Please design the block that joins a robot's plastic skin to its deck, so that the skin comes off from above with one screw at each block. Four per robot, 240 a year.

Datum: the screw's axis at the deck's underside. The deck is 6 mm thick and has a 6.5 mm hole there for an M4 screw and washer. The skin is ASA, 3 mm thick. Its outer face is 39 mm from the axis and upright up to 16 mm below the deck; above that it curves inward at 30 mm radius. In plan its radius is 150 mm at two of the places and 280 mm at the other two. The skin ends 2 mm under the deck and carries a foam gasket there, 4.2 to 7.2 mm inside the outer face. A hand may pull on the skin with 100 N. It is damp.

The only screw comes from above, so the block is bonded inside the skin. Printing it in ASA, the skin's own plastic, lets one adhesive suit both and keeps their expansion alike.

It is 24 mm wide and 30 mm high. Its back follows the skin's curve with 0.05 mm for glue. The bond is about 24 x 26 mm, so a 100 N pull gives 0.16 MPa, straight outward or along the skin; a structural methacrylate holds 5 MPa or more on such plastics. A pull down the skin acts 36 mm from the screw and tips the block about its back edge, 9 mm behind the screw, so the insert must hold 100 x 45 / 9 = 500 N. An M4 insert 8 mm long commonly holds about 1000 N in solid ASA, so the block is printed solid; a pull on the first one should confirm it. The curve is cut for the 150 mm places; on the flatter ones the edges stand about 0.2 mm further off, which the glue fills.

The top 4 mm are cut away near the skin to leave the gasket free. A 5 mm hole, 10 mm deep, takes a melted-in M4 insert, with 6.5 mm of plastic behind it. The lower inner corner has an 18 mm chamfer, which saves plastic where little load runs.

It is printed on its side, so the layers run unbroken from screw to skin.

CAD program (CadQuery, mm):

```python
"""Deck cleat."""

import math
import cadquery as cq

BASE_R, BASE_HALF, BLEND_R, SKIN = 279.5, 254, 150, 3
DRAFT = 1.2  # the flats and the scanner slot leave their forming tools at this angle
SEAM_X = 48
SHOULDER_Z, SHOULDER_R = 337, 30
BOND = 0.05
CLEAT_W = 24
CLEAT_H = 30
CLEAT_BACK = 9
DECK_CLEAT_IN, DECK_CLEAT_ANGLE = 39, 54
GASKET = (3, 3)
GASKET_INSET = 4.2
DECK_Z = 359
DECK_T = 6


def flat_y(x, end):
    return BASE_HALF - end * (x - SEAM_X) * math.tan(math.radians(DRAFT))


def polar(centre, r, angle):
    return centre[0] + r * math.cos(angle), centre[1] + r * math.sin(angle)


def hull(inset):
    """The base's front corner round the cleat, inset from its outer face."""
    lean = math.radians(DRAFT)
    turn = math.asin((flat_y(0, 1) * math.cos(lean) - BLEND_R) / (BASE_R - BLEND_R)) - lean
    joint = turn - math.radians(DECK_CLEAT_ANGLE)
    blend = (DECK_CLEAT_IN - BLEND_R, 0)
    base = polar(blend, BLEND_R - BASE_R, joint)
    base_r, blend_r = BASE_R - inset, BLEND_R - inset
    low, high = math.radians(10), math.radians(20)
    bottom = -2 * CLEAT_H
    top = SHOULDER_Z + SHOULDER_R - inset - (DECK_Z - DECK_T)
    return (
        cq.Workplane("XY", origin=(0, 0, bottom))
        .moveTo(*base)
        .lineTo(*polar(base, base_r, joint - low))
        .threePointArc(polar(base, base_r, joint - low / 2), polar(base, base_r, joint))
        .threePointArc(polar(blend, blend_r, joint + high / 2), polar(blend, blend_r, joint + high))
        .lineTo(*blend)
        .close()
        .extrude(top - bottom)
        .faces(">Z")
        .edges("%CIRCLE")
        .fillet(SHOULDER_R - inset)
    )


def cleat(inward):
    """A block that is bonded inside a cover; its origin is the mouth of its insert."""
    return (
        cq.Workplane("XY", origin=(-CLEAT_BACK, 0, -CLEAT_H))
        .box(CLEAT_BACK + inward, CLEAT_W, CLEAT_H, centered=(False, True, False))
        .intersect(hull(SKIN + BOND))
        .cut(cq.Workplane("XY").circle(5 / 2).extrude(-10))
    )


gasket_x = DECK_CLEAT_IN - GASKET_INSET - GASKET[0] - 2
gasket_step = cq.Workplane("XY", origin=(gasket_x, 0, -GASKET[1] - 1)).box(
    DECK_CLEAT_IN - gasket_x, 2 * CLEAT_W, GASKET[1] + 1, centered=(False, True, False)
)

result = (
    cleat(DECK_CLEAT_IN)
    .faces("<X")
    .edges("<Z")
    .chamfer(CLEAT_H - 12)
    .cut(gasket_step)
)
```
